Keep coolant mist out of an instrument cabinet whose door closes with a 5 mm gap. The cabinet's front is 400 mm wide and 320 mm high, with a flat rim 25 mm wide round the opening and small bends at its outer edges. The door is a tray, 400 × 300 mm outside, centred 5 mm above the middle of that front. Left and right it presses with flat lips 10 mm wide. Along its top and bottom it has only the bare edges of 1.5 mm sheet, whose outsides are 300 mm apart. One quarter-turn latch closes it by hand, so the force must stay low. The seal stays on the cabinet when the door opens. One cabinet a month is built.

Soft foam closes a gap like this with little force. It must be closed-cell, because open cells soak up coolant and let it through. I take a soft grade of chloroprene, which stands coolant. Sheet 7 mm thick, squeezed to 5, gives up under a third of its height, which one latch manages by hand.

I cut it on a knife plotter as one closed frame, so there are no butt joints at the corners for mist to find. It must not go under a laser, where chloroprene gives off hydrogen chloride. At one a month a cutting die would not pay. It is glued to the cabinet's rim.

The frame is 394 × 306 mm outside and 8 mm wide. At the sides that puts 7 of its 8 mm under the door's flat lips, and keeps it clear of the bends. At top and bottom the door has only sheet edges, which dig in. So the frame stands 3 mm out past the door there, and each edge lands near the middle of the strip and cannot slip off it. The opening inside is 378 × 290 mm, larger than the cabinet's own, so the foam does not overhang.

The part in build123d (millimetres):

```python
"""Door gasket.

The glued face lies at Z = 0, and Y points up the cabinet. The origin is at the middle of the door, 5 mm above the middle of the cabinet's front.
"""

from build123d import *

PLATE_T = 25
REAR_X = 425
SHEET_T = 1.5
SHEET_R = 1.5
BEND_R = SHEET_R + SHEET_T
DOOR_Z = (440, 740)
CABINET_L = REAR_X - PLATE_T
GASKET_T, GASKET_OUT, GASKET_W = 7, 3, 8  # squeezed to 5 by the side lips of the door and by its top and bottom edges
DOOR_H = DOOR_Z[1] - DOOR_Z[0]
GASKET_SIZE, GASKET_R = (CABINET_L - 2 * BEND_R, DOOR_H + 2 * GASKET_OUT), 1

with BuildPart() as part:
    with BuildSketch():
        RectangleRounded(*GASKET_SIZE, GASKET_R)
        RectangleRounded(GASKET_SIZE[0] - 2 * GASKET_W, GASKET_SIZE[1] - 2 * GASKET_W, GASKET_R, mode=Mode.SUBTRACT)
    extrude(amount=GASKET_T)

result = part.part
```
